A floor-standing lapping machine of 948 kg is levelled by four M20 jack screws, which pass through 22 mm holes in its 10 mm steel floor plate and press on loose feet below; design the part above each hole that passes the machine's weight to the screw. Measured from the floor plate's upper face, the underside of the screw's hexagon head stands at 47 mm, and beneath it must also fit a lock nut, 10 mm thick and 30 mm across flats, and at least 10 mm of travel for raising the machine. On an uneven floor two diagonal feet may carry everything, so the screw pushes the part upward with 948 × 9.81 / 2 = 4,650 N; water may leak into the base, and 100 parts are needed a year.

The screw pushes this part up and away from the floor plate, so both its thread and its joint to the plate must carry 4,650 N. I chose a round boss of S235, drilled, tapped M20 right through and parted from bar, then welded on and coated with the base.

It is 25 mm high, which gives ten turns of thread. Taking half the thread's length as metal, the shear is 4,650 / (π × 18.4 × 12.5) = 6 MPa. Above it the lock nut takes 10 mm, and 12 mm remain for levelling.

The diameter of 45 mm leaves a land of 11.5 mm round the 22 mm hole and a weld 141 mm long. With a 3 mm throat that weld sees 4,650 / (141 × 3) = 11 MPa. The top face also seats the whole lock nut. Only the top outer edge is chamfered, by 1 mm; the lower edge stays square for the weld.

CAD program (build123d, mm):

```python
"""Jack boss."""

from build123d import *

LEAD_IN = -1
JACK_SCREW = 20
JACK_BOSS_D = 45
JACK_BOSS_H = 25


def outline(points, plane=Plane.XY, radius=0):
    """A closed sketch through points (u, v) or (u, v, radius); a negative radius is a chamfer."""
    with BuildSketch(plane) as sketch:
        Polygon(*[point[:2] for point in points], align=None)
        for point in points:
            if size := (point[2] if len(point) > 2 else radius):
                corner = sketch.vertices().sort_by_distance((*point[:2], 0))[0]
                fillet(corner, size) if size > 0 else chamfer(corner, -size)
    return sketch.sketch


def turned(*points, mode=Mode.ADD):
    """Revolves a section given as (diameter, z) or (diameter, z, radius)."""
    revolve(outline([(d / 2, *rest) for d, *rest in points], Plane.XZ), Axis.Z, mode=mode)


with BuildPart() as boss:
    turned((JACK_SCREW, 0), (JACK_BOSS_D, 0), (JACK_BOSS_D, JACK_BOSS_H, LEAD_IN), (JACK_SCREW, JACK_BOSS_H))

result = boss.part
```
